This is the housing of an air-driven cropper that cuts steel locking bars for windows, 40 a year. Take the middle of the punch's mouth on the front face as datum, x along the bar, y into the housing and z across it. The punch is 16 mm wide at the mouth, 25.9 mm thick and strokes 13.6 mm along y; behind y = 32 it widens to x = 22. A lever of the same thickness swings 16.5° to either side of y on a 14 mm pin, 45 mm long with 1.4 mm chamfers, at x = -24, y = 48; its hub is 30 mm across, and its 88 mm arm ends in a 24 mm nose. A 34 mm wide pusher, from y = 122 to 156, drives it 50 mm along x, as far as x = 21, from a cylinder flange at x = -102, with the cylinder's axis at y = 136. A die sits on the front face, and a lid that takes half of every load closes the housing at z = 13. At worst the die is pushed off with 27 kN, the pin carries 28 kN and the flange 7.4 kN. Grease and steel chips are present.

Punch, lever and pusher all lie in one plane, so a single pocket 26 mm deep houses them, open to the lid. It is milled from a C45 block 44 mm thick, which leaves an 18 mm floor.

The pocket's walls are the guides. They hold the punch on both sides over the first 12 mm, with 0.05 mm play a side, and along its spine behind. The pusher's channel is 34.2 mm wide. Inner corners have a 6.5 mm radius, so a 12 mm cutter can run round them.

The pin's seat is 10 mm deep in the floor. The pin reaches 9.5 mm into it, of which the seat's lead-in takes 0.5 mm and the pin's chamfer 1.4 mm. With half the load on the other 7.6 mm, the pressure is 14,000 / (14 × 7.6) = 132 N/mm², which C45 bears, as it yields at about 300.

Two M8 threads in the front face share the die's load with two in the lid: 27,000 / 4 / 36.6 = 184 N/mm² in each screw. Two 6 mm dowel holes place the die, so its screws needn't. Two more M8 threads hold the flange, and four take the lid.

The model, in CadQuery:

```python
"""Cropper body. The punch is guided on both sides at the mouth, and along its spine behind; two dowels place the die."""

import math
import cadquery as cq

PITCH = {3: 0.5, 4: 0.7, 5: 0.8, 6: 1, 8: 1.25, 10: 1.5, 12: 1.75, 16: 1.5, 22: 1.5}  # 16 and 22 are the cylinders' fine threads
DRILL_POINT = 118
LEAD_IN = 0.5
PLAY = 0.05
CROP_ROOM_Z, CROP_PLATE_T, CROP_PLAY = (-13, 13), 18, 0.1
CROP_END_X, PUNCH_HALF, PUNCH_SPINE, PUNCH_MOUTH_L = -102, 8, 22, 12
CROP_OUTLINE = [(-40, 0), (42, 0), (42, 166), (CROP_END_X, 166), (CROP_END_X, 92), (-85, 14)]
LEVER_SHORT = 24
LEVER_LONG = 88
PIVOT = (-LEVER_SHORT, 48)
PIVOT_D = 14
PIVOT_SEAT = 10
CROP_AXIS_Y = PIVOT[1] + LEVER_LONG
PUSHER_Y = (CROP_AXIS_Y - 14, CROP_AXIS_Y + 20)
LID_SCREWS = [(32, 30), (32, 112), (-62, 34), (-76, 88)]
CROP_FLANGE_SCREWS = [(-22, 107), (-22, 157)]  # (z, y)
DIE_SCREWS = [(-26, -22), (26, -22)]
DIE_DOWEL = (6, 28)
DIE_DOWELS = [(-13, -24), (13, -24)]
DOWEL_OUT = 10


def tip(d):
    return d / 2 / math.tan(math.radians(DRILL_POINT / 2))


def drill(face, spots, *profile):
    """Cutters for drilled holes at spots of a face, turned from (radius, z) and ending in the drill's point."""
    radius, bottom = profile[-1]
    cutter = (
        cq.Workplane("XZ")
        .polyline([(0, 0), *profile, (0, bottom - tip(2 * radius))])
        .close()
        .revolve(360, (0, 0, 0), (0, 1, 0))
        .val()
    )
    return face.pushPoints(spots).eachpoint(lambda loc: cutter.moved(loc), True)


def tap(face, spots, d, depth):
    """Blind tapped holes, with the core drilled three pitches deeper."""
    core = round(d - PITCH[d] + 0.01, 1)
    return drill(face, spots, (d / 2, 0), (d / 2, -depth), (core / 2, -depth), (core / 2, -depth - 3 * PITCH[d]))


def seat(face, spots, d, length):
    """Reamed blind seats of that length, with a lead-in at the face and the drill's point below."""
    return drill(face, spots, (d / 2 + LEAD_IN, 0), (d / 2, -LEAD_IN), (d / 2, -length))


wall, spine = PUNCH_HALF + PLAY, PUNCH_SPINE + PLAY
low, high, hub = PUSHER_Y[0] - CROP_PLAY, PUSHER_Y[1] + CROP_PLAY, PIVOT[1] - 20

# corners (x, y, fillet)
room_outline = [
    (-wall, 0, 0),
    (wall, 0, 0),
    (wall, PUNCH_MOUTH_L, 2),
    (spine, PUNCH_MOUTH_L, 6.5),
    (spine, high, 6.5),
    (CROP_END_X, high, 0),
    (CROP_END_X, low, 0),
    (PIVOT[0] - 42, low, 3),
    (PIVOT[0] - 19, hub, 6.5),
    (-wall, hub, 2),
]
room = (
    cq.Workplane("XY", origin=(0, 0, CROP_ROOM_Z[0]))
    .polyline([(x, y) for x, y, _ in room_outline])
    .close()
    .extrude(CROP_ROOM_Z[1] - CROP_ROOM_Z[0])
)
for x, y, radius in room_outline:
    if radius:
        room = room.edges("|Z").edges(cq.selectors.NearestToPointSelector((x, y, 0))).fillet(radius)

front = cq.Workplane("XZ")
end = cq.Workplane("ZY", origin=(CROP_END_X, 0, 0))
floor = cq.Workplane("XY", origin=(0, 0, CROP_ROOM_Z[0]))
top = cq.Workplane("XY", origin=(0, 0, CROP_ROOM_Z[1]))

body = (
    cq.Workplane("XY", origin=(0, 0, CROP_ROOM_Z[0] - CROP_PLATE_T))
    .polyline(CROP_OUTLINE)
    .close()
    .extrude(CROP_ROOM_Z[1] - CROP_ROOM_Z[0] + CROP_PLATE_T)
    .edges("|Z")
    .fillet(2)
    .cut(room)
    .cut(tap(front, DIE_SCREWS, 8, 15))
    .cut(tap(end, CROP_FLANGE_SCREWS, 8, 18))
    .cut(seat(floor, [PIVOT], PIVOT_D, PIVOT_SEAT))
    .cut(seat(front, DIE_DOWELS, DIE_DOWEL[0], DIE_DOWEL[1] - DOWEL_OUT + 0.5))
    .cut(tap(top, LID_SCREWS, 8, 16))
)

result = body
```
